The inner jaw of a bath clamp hangs from this horizontal arm, which a screw draws into a guide. Datum: the arm's inner end, called the tail, and its axis.

- Guide: 28 mm square bore. Bearings 1.15 mm thick lie above and below the arm; total vertical play 0.7 mm before coating. The upper one at the guide's mouth also seats on the arm's top corners, and needs their radius to be 5 mm within 0.1.
- The arm holds an 18 mm square nut at the tail, keeps it from turning, and lets it float 1 mm each way. A plate on the tail takes the nut's pull.
- The screw passes through the nut and reaches 118 mm in, with a 15 mm washer and a small screw head beyond it, to 125 mm. These go in from the outer end.
- Two 5 mm pegs, from above and below, enter the nut 6 mm from the tail.
- A 25 mm square drop arm joins the underside, from 124 to 149 mm.
- Load: 2800 N outward, 65.5 mm below the axis.
- Wet, coated after joining. 30,000 a year.

The guide and its bearings leave 25 mm for the arm, and the nut with its float needs a 20 mm square bore. Square tube of the stock size 25 x 2.5 mm gives both, keys the nut and lets the washer through. Ordinary stock doesn't hold its corners closely enough for the bearing's seat, so I order the tube drawn, with an outside corner radius of 5 mm within 0.1.

The load bends the arm with 2800 N x 65.5 mm = 183 N m. The tube's modulus is about 1350 mm³, so the bending stress is 136 MPa. The load also pulls along the arm: 2800 N over 209 mm² adds 13 MPa, which makes 149 MPa on the underside. I use S355 because the welded corner with the drop arm will see a good deal more than that.

It is 149 mm long, so its outer end is flush with the drop arm and the seam can be dressed. The end stays open for fitting the washer and screw.

The tube is sawn square and drilled once, through top and bottom, 6 mm from the tail. The holes are 6 mm, half a millimetre round each peg, which leaves room for the coat.

CAD program (CadQuery, mm):

```python
"""Slider arm. Its origin is at the outer end."""

import cadquery as cq

SLIDER = 25
SLIDER_WALL = 2.5
SLIDER_L = 149
PEG_FROM_TAIL = 6
PEG_HOLE_D = 6


def square_tube(side, wall, length):
    """Along x from 0."""
    outer = cq.Workplane("YZ").rect(side, side).extrude(length).edges("|X").fillet(2 * wall)
    inner = (
        cq.Workplane("YZ")
        .rect(side - 2 * wall, side - 2 * wall)
        .extrude(length)
        .edges("|X")
        .fillet(wall)
    )
    return outer.cut(inner)


peg_hole = (
    cq.Workplane("XY", origin=(SLIDER_L - PEG_FROM_TAIL, 0, 0))
    .circle(PEG_HOLE_D / 2)
    .extrude(SLIDER, both=True)
)
arm = square_tube(SLIDER, SLIDER_WALL, SLIDER_L).cut(peg_hole)

result = arm
```
